A 1.6 m power strip hangs by its back in a server cabinet. This piece closes that back and passes the hanging load on. Heights run from the strip's middle, depths from its front face.
- Closes a channel whose legs are 53.3 mm apart outside, reach 40 mm deep, and have M3 threads at depth 34 mm, heights ±150, ±450 and ±750 mm.
- Fits between end plates 1616 mm apart, and lies flush with their 56 x 44 mm outline.
- On the centre line at ±778 mm, an M4 screw clamps a hanging peg through it into a threaded tab inside.
- On the centre line at ±718 mm, a bracket may be bolted on from outside with an M4 screw.
- An M4 earth stud is welded on inside at +750 mm, 14 mm right of the centre line as seen from the front; a lead ties it to the cord's earth.
- Bare live metal reaches a depth of 39.9 mm; keep 2.5 mm away.
- Either peg may carry 100 N.
- Nothing may stand out at the sides.
- 10,000 a year, with no dedicated tool for its length.

Punched and folded sheet needs no tool of its own length, so the cover is a shallow channel of 1.21 mm DC01 steel, powder coated and 1615.4 mm long. Inside it measures 53.6 mm, which leaves 0.15 mm a side for the paint on the legs it goes over. Its back stays 44 - 1.21 - 39.9 = 2.9 mm from the live metal. Steel so near must be earthed. The stud for that is a piece of its own and isn't in the model: it is welded to the bare sheet before the powder, with its flange and thread masked.

The sides reach forward to a depth of 28 mm, 6 mm past the screw row. The M3 holes are countersunk 0.9 mm deep, so small-head screws lie flush in the thin sheet.

The peg screws find their threads in the tabs inside, so the cover has plain 4.5 mm holes there and is clamped between peg and tab. No tab reaches the bracket points, so the sheet itself is drawn into collars 1.2 mm high and tapped M4, for 2.4 mm of thread. The cord's cores run close behind the upper one, so its screw must be short.

The model, in CadQuery:

```python
"""Rear cover."""

import cadquery as cq

LENGTH, WIDTH, DEPTH = 1619, 56, 44
SHEET, BEND_R = 1.21, 1.2
PLATE = 1.52
HALF = LENGTH / 2 - PLATE - 0.3  # channel and cover end just under the end plates
GROOVE = (19, 28)  # along each side, from the channel's joggle to the cover's edge
SIDE_SCREW_Y, SIDE_SCREWS = 34, [s * z for s in (-1, 1) for z in (150, 450, 750)]  # screws between cover and channel
PEG_Z = 778
BRACKET_Z = 718
SINK_D = 5.2
M3_CLEAR = 3.4
M4_CLEAR = 4.5
COLLAR = 1.2  # drawn and tapped collars, about as high as the holes' metal gives: threads of 0.6 d


def tapped_collar(body, seat, places, d, thickness):
    """A drawn collar on the sheet at each of the places on the seat."""
    return (
        body.copyWorkplane(seat)
        .pushPoints(places)
        .circle((d + thickness) / 2)
        .extrude(COLLAR)
        .copyWorkplane(seat.workplane(offset=COLLAR))
        .pushPoints(places)
        .hole(d, COLLAR + thickness)
    )


def folded(width, top, radius):
    """A block from the cover's edge up to its top, with both bends rounded."""
    return (
        cq.Workplane("XY", origin=(0, GROOVE[1], 0))
        .box(width, top - GROOVE[1], 2 * HALF, centered=(True, False, True))
        .edges("|Z and >Y")
        .fillet(radius)
    )


cover = folded(WIDTH, DEPTH, BEND_R + SHEET).cut(folded(WIDTH - 2 * SHEET, DEPTH - SHEET, BEND_R))

cover = (
    cover.copyWorkplane(cq.Workplane("YZ", origin=(WIDTH / 2, 0, 0)))
    .pushPoints([(SIDE_SCREW_Y, z) for z in SIDE_SCREWS])
    .cskHole(M3_CLEAR, SINK_D, 90, SHEET)
    .copyWorkplane(cq.Workplane("ZY", origin=(-WIDTH / 2, 0, 0)))
    .pushPoints([(z, SIDE_SCREW_Y) for z in SIDE_SCREWS])
    .cskHole(M3_CLEAR, SINK_D, 90, SHEET)
)

inside = cq.Workplane("XZ", origin=(0, DEPTH - SHEET, 0))
cover = cover.copyWorkplane(inside).pushPoints([(0, -PEG_Z), (0, PEG_Z)]).hole(M4_CLEAR, SHEET)
cover = tapped_collar(cover, inside, [(0, -BRACKET_Z), (0, BRACKET_Z)], 4, SHEET)

result = cover
```
